- Drives the output wheel of a servo and carries the wheel that drives it. Datum: the lower thrust face.
- Turns on a fixed 2.48 mm shaft, which is held 3.6 mm below the datum and again at the upper thrust face, 11.0 mm above it.
- Output wheel: 32 teeth, module 0.5, 25 degrees, shift -0.19, centres 10.9 mm, from 0.1 to 6.5 mm. Ratio 32:11.
- The driving wheel, 4 mm thick, fits from above and takes the place from 6.9 to 10.9 mm. Its hole follows this part.
- In stall 2.5 N m and about 1.2 kN on the shaft; 335 rpm unloaded. Greased.
- Quantity: 1,500 a year.

The ratio sets 11 teeth of module 0.5. Shifted outward by half a module, they stand 6.9 mm across with a 4.75 mm root. The 2.5 mm bore leaves 1.1 mm of wall.

The body is 10.8 mm long and has 0.1 mm of play at each end. The teeth are hobbed along its full length, which a wheel in one piece with it would prevent. The upper 4 mm of the blank is turned to only 6.2 mm, and the wheel is pressed on the teeth there up to the step.

Below the gear the shaft is free to bend over 3.7 mm, above it hardly at all, so the gear would tilt under load. A relief of 2.7 mm, 2.2 deep, frees the shaft at the upper end too. The remaining 8.6 mm of bore sees 1,200 / (2.5 x 8.6) = 56 MPa in stall. 16MnCr5 is case-hardened for the flanks, and the bore is ground.

CAD program (build123d, mm):

```python
"""Third pinion, drawn upside down: z = 0 is its upper end, 10.9 mm above the datum, and z runs downward."""

import math
from collections import namedtuple
from build123d import *

LEAD_IN = 0.3  # chamfer at the mouth of a seat, unless another is given
LAST_CENTRES = 10.9
ROOM_D = 17
DECK_TOP = 21.5
CEILING = 36.7
CENTRE_BORE = 2.5
BUSH_FLANGE = 0.3
END_PLAY = 0.1  # at each thrust face
Gear = namedtuple("Gear", "module teeth shift outside backlash")
PRESSURE_ANGLE = 25
PINION_SHIFT = 0.5
TOPPING = 0.1
SLOW_BACKLASH = 0.01
TIP_GAP = 0.15
QUENCH_GROWTH, NICKEL_GROWTH = 0.01, 0.01  # more off the teeth of the slow wheels, for what hardening and plating add to their meshes


def involute(angle):
    return math.tan(angle) - angle


def gear_pair(module, pinion_teeth, wheel_teeth, centres, backlash, shift=PINION_SHIFT, growth=0):
    """Pinion and wheel; the wheel's profile shift makes up the centre distance."""
    alpha, both = math.radians(PRESSURE_ANGLE), pinion_teeth + wheel_teeth
    working = math.acos(module * both / 2 * math.cos(alpha) / centres)
    wheel_shift = round(both * (involute(working) - involute(alpha)) / (2 * math.tan(alpha)) - shift, 2)
    pinion_outside = module * (pinion_teeth + 2 + 2 * (shift - TOPPING))
    wheel_outside = min(module * (wheel_teeth + 2 + 2 * wheel_shift), ROOM_D - 2 * TIP_GAP)
    return (Gear(module, pinion_teeth, shift, round(pinion_outside, 2), backlash),
            Gear(module, wheel_teeth, wheel_shift, round(wheel_outside, 2), backlash + growth))


THIRD_PINION, OUTPUT_WHEEL = gear_pair(0.5, 11, 32, LAST_CENTRES, SLOW_BACKLASH, growth=QUENCH_GROWTH + NICKEL_GROWTH)
Stub = namedtuple("Stub", "outside pilot")  # a pinion's teeth, turned down where its wheel sits, and the hole that the wheel is broached from
THIRD_STUB = Stub(6.2, 5.1)
FIRST_PINION_L = 3.5
THIRD_FACE = 4
THIRD_RELIEF = (2.7, 2.2)  # diameter and depth: the centre shaft gives above the third gear as it does below, so the gear stays upright under load
GEAR_CHAMFER = 0.1
FIRST_Z = DECK_TOP + BUSH_FLANGE + END_PLAY
GEAR_TOP = CEILING - BUSH_FLANGE - END_PLAY
THIRD_Z = OUTPUT_WHEEL_Z = FIRST_Z + FIRST_PINION_L + END_PLAY
THIRD_PINION_L = GEAR_TOP - THIRD_Z
BEYOND = 0.02  # how far the outline of teeth stands beyond their turned blank


def root_d(gear):
    return gear.module * (gear.teeth - 2.5 + 2 * gear.shift)


def gear_outline(gear, outside=None, grow=0):
    """Involute teeth, one of them on +x. grow adds to the diameters and to each tooth's thickness."""
    alpha = math.radians(PRESSURE_ANGLE)
    base = gear.module * gear.teeth / 2 * math.cos(alpha)
    root, tip = (root_d(gear) + grow) / 2, ((outside or gear.outside) + grow) / 2
    thickness = gear.module * (math.pi / 2 + 2 * gear.shift * math.tan(alpha)) - gear.backlash + grow

    def half_angle(r):
        return thickness / (gear.module * gear.teeth) + involute(alpha) - involute(math.acos(min(base / r, 1)))

    def polar(r, angle):
        return r * math.cos(angle), r * math.sin(angle)

    foot = max(root, base)  # under the base circle the flank runs straight to the root
    flank, pitch, edges = [foot + (tip - foot) * (k / 5) ** 1.5 for k in range(6)], 2 * math.pi / gear.teeth, []
    for middle in (k * pitch for k in range(gear.teeth)):
        rise = [polar(r, middle - half_angle(r)) for r in flank]
        fall = [polar(r, middle + half_angle(r)) for r in reversed(flank)]
        before, after, onward = (polar(root, middle + a) for a in (-half_angle(root), half_angle(root), pitch - half_angle(root)))
        edges += [Edge.make_spline(rise), Edge.make_three_point_arc(rise[-1], polar(tip, middle), fall[0]), Edge.make_spline(fall),
                  Edge.make_three_point_arc(after, polar(root, middle + pitch / 2), onward)]
        if foot > root:
            edges += [Edge.make_line(before, rise[0]), Edge.make_line(fall[-1], after)]
    return Face(Wire(edges))


def turned(profile):
    """A solid of revolution about z, from its half section as (radius, z) points."""
    with BuildPart() as solid:
        with BuildSketch(Plane.XZ):
            Polygon(*profile, align=None)
        revolve(axis=Axis.Z)
    return solid.part


def seat(d, depth, way=-1, lead=LEAD_IN):
    """The room of a flat-bottomed hole with a lead-in; its mouth is at z = 0 and it runs up (1) or down (-1)."""
    return turned([(0, 0), (d / 2 + lead, 0), (d / 2, way * lead), (d / 2, way * depth), (0, way * depth)])


def drilled(d, depth, way=-1):
    """The room of a drilled hole with its 140 degree point."""
    point = d / 2 * math.tan(math.radians(20))
    return turned([(0, 0), (d / 2, 0), (d / 2, way * depth), (0, way * (depth + point))])


def pinion(gear, length, stub, stub_l):
    """The teeth are turned down at the end at z = 0, and a wheel is pressed on them up to the step."""
    r, stub_r, c = gear.outside / 2, stub.outside / 2, GEAR_CHAMFER
    blank = turned([(0, 0), (stub_r - c, 0), (stub_r, c), (stub_r, stub_l), (r, stub_l), (r, length - c), (r - c, length), (0, length)])
    with BuildPart() as part:
        extrude(gear_outline(gear, gear.outside + BEYOND), length, dir=(0, 0, 1))
        add(blank, mode=Mode.INTERSECT)
    return part.part


with BuildPart() as part:
    add(pinion(THIRD_PINION, THIRD_PINION_L, THIRD_STUB, THIRD_FACE))
    add([seat(CENTRE_BORE, THIRD_PINION_L, 1, GEAR_CHAMFER), drilled(*THIRD_RELIEF, 1)], mode=Mode.SUBTRACT)

result = part.part
```
